Six M6 cap screws hold a robot's aluminium forearm to a steel tube. They lie at the end of a long tunnel that no milling cutter reaches, so their seats are made with a long drill. Each seat is 13 mm across and 1.5 mm deep at full diameter, and ends in the drill's 118° point, with a 6.6 mm hole going on through. The screw's head is flat underneath and 10 mm across. It would touch such a seat only along its edge.

Design what goes between. Each screw is drawn to 10 kN and must stay tight under reversing load. The aluminium should see no more than 130 MPa. The part is dropped over the screw and goes in blind, in a place with coolant mist. We need 2,400 a year.

The part is a washer with a flat top and a cone below that matches the drill's 118°. The cone fills the seat from 7.2 to 12.8 mm diameter. Seen along the screw, that is π × (6.4² − 3.6²) = 88 mm², so 10 kN presses the aluminium with 114 MPa.

The 12.8 mm outside leaves 0.1 mm all round in the seat, and the cone centres the washer by itself, which helps when it goes in blind. The bore is 6.4 mm. The cone stops at 7.2 mm, so a narrow flat remains at the bore instead of a knife edge.

Above the cone the washer is a plain cylinder about 2.5 mm high. The flat top therefore stands 1 mm proud of the forearm's face, and the head never touches the seat's rim.

C45 is turned from bar, with cone, bore and top in one run, and then zinc-plated.

CAD program (build123d, mm):

```python
"""Cone washer."""

import math
from build123d import *

JIG_POINT = 118


def closed(plane, bends):
    """A face bounded by arcs or corners, each a tuple of three points or one, with straight lines between them."""
    edges = []
    for bend, following in zip(bends, bends[1:] + bends[:1]):
        if len(bend) == 3:
            edges.append(Edge.make_three_point_arc(*bend))
        if (following[0] - bend[-1]).length > 1e-6:
            edges.append(Edge.make_line(bend[-1], following[0]))
    face = Face(Wire(edges))
    return (face if face.normal_at().Z > 0 else -face).moved(Location(plane))


def outline(plane, corners):
    """A polygon through (u, v), or (u, v, radius) where the corner is rounded."""
    points, bends = [Vector(*c[:2]) for c in corners], []
    for k, (corner, p) in enumerate(zip(corners, points)):
        if len(corner) < 3 or corner[2] <= 0:
            bends.append((p,))
            continue
        a, b = (points[k - 1] - p).normalized(), (points[(k + 1) % len(points)] - p).normalized()
        half = math.acos(a.dot(b)) / 2
        run = corner[2] / math.tan(half)
        bends.append((p + a * run, p + (a + b).normalized() * corner[2] * (1 / math.sin(half) - 1), p + b * run))
    return closed(plane, bends)


CONE_SEAT = 13
CONE_WASHER = 2.5
CONE_WASHER_R, CONE_WASHER_BORE = CONE_SEAT / 2 - 0.1, 3.2
CONE_WASHER_TIP = CONE_WASHER_BORE + 0.4
CONE_WASHER_PROFILE = [(r, (max(r, CONE_WASHER_TIP) - CONE_SEAT / 2) / math.tan(math.radians(JIG_POINT / 2))) for r in (CONE_WASHER_R, CONE_WASHER_TIP, CONE_WASHER_BORE)]
CONE_WASHER_PROFILE += [(CONE_WASHER_BORE, CONE_WASHER), (CONE_WASHER_R, CONE_WASHER)]

with BuildPart() as washer:
    revolve(outline(Plane.XZ, CONE_WASHER_PROFILE), Axis.Z)

result = washer.part
```
